- One shell of a two-part clamp that joins a horizontal brace to a splayed drone leg.
- Datum: where the two tubes' axes cross; both axes lie in the parting plane.
- Leg: 18 mm tube, running through, with a 3.1 mm cross hole at the datum, square to the plane.
- Brace: 16 mm tube at 70° to the leg, undrilled; its end stands 14 mm from the leg's axis.
- The brace can't be slid in endwise, because the legs already stand at both of its ends.
- Pull along the brace in a hard landing: about 220 N.
- Mud, water, crop chemicals.
- 1,200 of this shell a year.

Since the brace can't slide in, the clamp has to close round it from the side. A split through both axes does that, and it leaves a shell with no undercut, which a plain two-part mould can make in PA6-GF30.

The face stops 0.5 mm short of the parting plane. The screws therefore squeeze the tubes before the shells can meet.

One M3 hole goes through the leg and fixes the height. Two more stand in ears 13 mm to either side of the brace's axis, 28 mm along it from the leg's. The brace has no hole and is held by friction. With 500 N in each ear screw, and friction of 0.2 on two sides, it holds 2 × 0.2 × 1,000 = 400 N against the 220 N asked.

Walls are about 3 mm. The branch is 44 mm long and grips 30 mm of the brace, whose end meets a step inside.

The part in FreeCAD (millimetres):

```python
"""Brace tee left."""

import FreeCAD as App
import Part
from FreeCAD import Vector
from math import cos, radians, sin, tan

TUBE_D = 35
SKID_Y = 226
SLEEVE_OD = 30
LEG_D = 18
LEG_WALL = 1.5
LEG_SPLAY = 20
BRACE_D, BRACE_Z, BRACE_L = 16, 137, 335
TEE_WALL = 3
TEE_L = 36
TEE_BRANCH = 44
SLIT = 1.5
EAR_AT = 28
EAR_OUT = 5
EAR_D = 9
TEE_EAR_T = 16
TEE_GRIP = 25
TEE_BOSS = 8
SKID_Z = SLEEVE_OD / 2
BRACE_RUN = (BRACE_Z - SKID_Z) / cos(radians(LEG_SPLAY))
POD_D = 84
POD_DRAFT = 3
CLEAR = {3: 3.4, 4: 4.5, 5: 5.5}
X = Vector(1, 0, 0)
Z = Vector(0, 0, 1)
SIDES = (-1, 1)


def slope(angle):
    return tan(radians(angle))


def polar(r, angle):
    return r * cos(radians(angle)), r * sin(radians(angle))


def corners(w, h, x=0, y=0):
    return [(x - w / 2, y - h / 2), (x + w / 2, y - h / 2), (x + w / 2, y + h / 2), (x - w / 2, y + h / 2)]


def outline(w, h, x, z, r=0):
    """A rectangle with rounded corners, as a wire at height z."""
    if not r:
        points = [Vector(px, py, z) for px, py in corners(w, h, x)]
        return Part.makePolygon(points + points[:1])
    arcs = []
    for (cx, cy), start in zip(corners(w - 2 * r, h - 2 * r, x), (180, 270, 0, 90)):
        arcs.append([Vector(cx, cy, z) + Vector(*polar(r, start + turn), 0) for turn in (0, 45, 90)])
    edges = []
    for arc, following in zip(arcs, arcs[1:] + arcs[:1]):
        edges.append(Part.Arc(*arc).toShape())
        edges.append(Part.LineSegment(arc[2], following[0]).toShape())
    return Part.Wire(edges)


def prism(w, h, x, z, r, draft):
    """A rectangular block from the XY plane to z; it narrows on the way."""
    inset = abs(z) * slope(draft)
    return Part.makeLoft([outline(w, h, x, 0, r), outline(w - 2 * inset, h - 2 * inset, x, z, r)], True, True)


def boss(at, way, d, length, draft=0):
    """A cylinder from a point along a direction; with draft it narrows on the way."""
    if draft:
        return Part.makeCone(d / 2, d / 2 - length * slope(draft), length, at, way)
    return Part.makeCylinder(d / 2, length, at, way)


def half_round(way, d, x0, x1):
    """Half a cylinder along x, with drafted ends."""
    block = prism(x1 - x0, POD_D, (x0 + x1) / 2, way * TUBE_D, 0, POD_DRAFT)
    return boss(Vector(x0, 0, 0), X, d, x1 - x0).common(block)


BRACE_TEE = (90 - LEG_SPLAY, BRACE_D, SKID_Y - BRACE_RUN * sin(radians(LEG_SPLAY)) - BRACE_L / 2)


def tee_ears(angle, d):
    return [App.Rotation(Z, angle).multVec(Vector(EAR_AT, side * (d / 2 + EAR_OUT), 0)) for side in SIDES]


def tee_seats(angle, d, seat):
    """The room of the two tubes."""
    way = Vector(*polar(1, angle), 0)
    return [
        boss(Vector(-TEE_L, 0, 0), X, LEG_D, 2 * TEE_L),
        boss(way * (seat - LEG_D / 2), way, d - 2 * LEG_WALL, TEE_BRANCH),
        boss(way * seat, way, d, TEE_BRANCH),
    ]


def tee_skin(angle, d, way):
    skin = half_round(way, LEG_D + 2 * TEE_WALL + 0.6, -TEE_L / 2, TEE_L / 2)
    branch = half_round(way, d + 2 * TEE_WALL, 0, TEE_BRANCH)
    ears = prism(EAR_D, d + 2 * EAR_OUT + EAR_D, EAR_AT, way * TEE_EAR_T / 2, 4, 2)
    for shape in (branch, ears):
        skin = skin.fuse(shape.rotated(Vector(0, 0, 0), Z, angle))
    skin = skin.fuse(boss(Vector(0, 0, way * TEE_GRIP / 2), Z * -way, TEE_BOSS, TEE_WALL, -POD_DRAFT))
    return skin.removeSplitter()


def tee_holes(angle, d):
    return [boss(seat + Z * (TEE_GRIP / 2), -Z, CLEAR[3], TEE_GRIP) for seat in [Vector(0, 0, 0)] + tee_ears(angle, d)]


way = -1
angle, d, seat = BRACE_TEE

half = tee_skin(angle, d, way)
for tube in tee_seats(angle, d, seat):
    half = half.cut(tube)
half = half.cut(Part.makeBox(200, 200, 50, Vector(-100, -100, way * SLIT / 3)))
for hole in tee_holes(angle, d):
    half = half.cut(hole)

result = half.removeSplitter()
Part.show(result)
```
